This part holds a stereo camera upright behind the front window of a field robot, and must let it be levelled by a few degrees after fitting. Take the camera's back face, its middle and the top of the shelf below as datum. The camera is 200 mm wide, 34 mm high and weighs 0.17 kg; it has two M4 threads in its back, 20 mm to each side and 81 mm above the shelf. Its cable plug sticks out of the back from 53 mm to the right onward. Its two lenses, 18 mm across and 70 mm to each side, look through a slot 28 mm high in the window's mask. The window's M3 nuts stand above and below the camera's front edge, 69 mm to each side and 28 mm from its mid-height. The shelf offers two M4 threads, 22 mm to each side and 24 mm behind the back face. Field shocks reach 5 g, and the view must stay steady. One goes into each of 30 robots a year.

A plain angle does this: a foot on the shelf and an upright behind the camera. It is laser-cut from 5052-H32 and bent once, 4 mm inside, then tumbled to take off the sharp edges.

Stiffness sets the thickness. At 5 g the camera pushes with 8.3 N at 81 mm, which is only 6 MPa in a 70 × 3 mm section, and, with the bending of the foot, tips it by about 0.2°. In 2 mm sheet it would tip more than three times as far.

The 70 mm width covers both pairs of screws and ends 18 mm short of the cable plug. The upright is 99 mm high, so it backs the camera over its full height. The foot is 36 mm deep and reaches 12 mm past the middle of its screws.

The camera's screws go through upright slots, 10 × 4.5 mm. Each can move 3 mm up or down, and over their 40 mm spacing that would level the camera by up to 8° either way. The window allows less: past 4° its mask covers part of the lenses, and a little past 6° the camera meets its nuts. The 4° with a clear view are still the few degrees asked for.

The part in CadQuery (millimetres):

```python
"""Camera bracket. The slots let the camera be levelled.

Drawn where it stands in the robot: x to the left, y to the rear, z up.
The brief's datum lies at x = 0, y = -321, z = 608.
"""

import cadquery as cq

CLEAR = {3: 3.4, 4: 4.5, 5: 5.5, 6: 6.6, 8: 9, 10: 11, 16: 17.5}
RAIL_H = 20
LOW_RAIL_Z = 596
WINDOW_Z = 689
CAMERA = (200, 34, 33)
CAMERA_Y = -354
CRADLE_R = 4
SHELF_Z = LOW_RAIL_Z + RAIL_H / 2
SHELF_T = 2
SHELF_TOP = SHELF_Z + SHELF_T
BRACKET_W, BRACKET_T, BRACKET_FOOT, BRACKET_SCREWS, CAMERA_SCREW_X = 70, 3, -285, [(-22, -297), (22, -297)], 20

CAMERA_BACK = CAMERA_Y + CAMERA[2]

bracket = (
    cq.Workplane("YZ")
    .polyline([
        (CAMERA_BACK, WINDOW_Z + 18),
        (CAMERA_BACK, SHELF_TOP),
        (BRACKET_FOOT, SHELF_TOP),
        (BRACKET_FOOT, SHELF_TOP + BRACKET_T),
        (CAMERA_BACK + BRACKET_T, SHELF_TOP + BRACKET_T),
        (CAMERA_BACK + BRACKET_T, WINDOW_Z + 18),
    ])
    .close()
    .extrude(BRACKET_W / 2, both=True)
    .edges(cq.selectors.NearestToPointSelector((0, CAMERA_BACK, SHELF_TOP)))
    .fillet(CRADLE_R + BRACKET_T)
    .edges(cq.selectors.NearestToPointSelector((0, CAMERA_BACK + BRACKET_T, SHELF_TOP + BRACKET_T)))
    .fillet(CRADLE_R)
)

holes = (
    cq.Workplane("XY", origin=(0, 0, SHELF_TOP))
    .pushPoints(BRACKET_SCREWS)
    .circle(CLEAR[4] / 2)
    .extrude(BRACKET_T)
)

slots = (
    cq.Workplane("XZ", origin=(0, CAMERA_BACK, 0))
    .pushPoints([(-CAMERA_SCREW_X, WINDOW_Z), (CAMERA_SCREW_X, WINDOW_Z)])
    .slot2D(10, CLEAR[4], 90)
    .extrude(-BRACKET_T)
)

result = bracket.cut(holes).cut(slots)
```
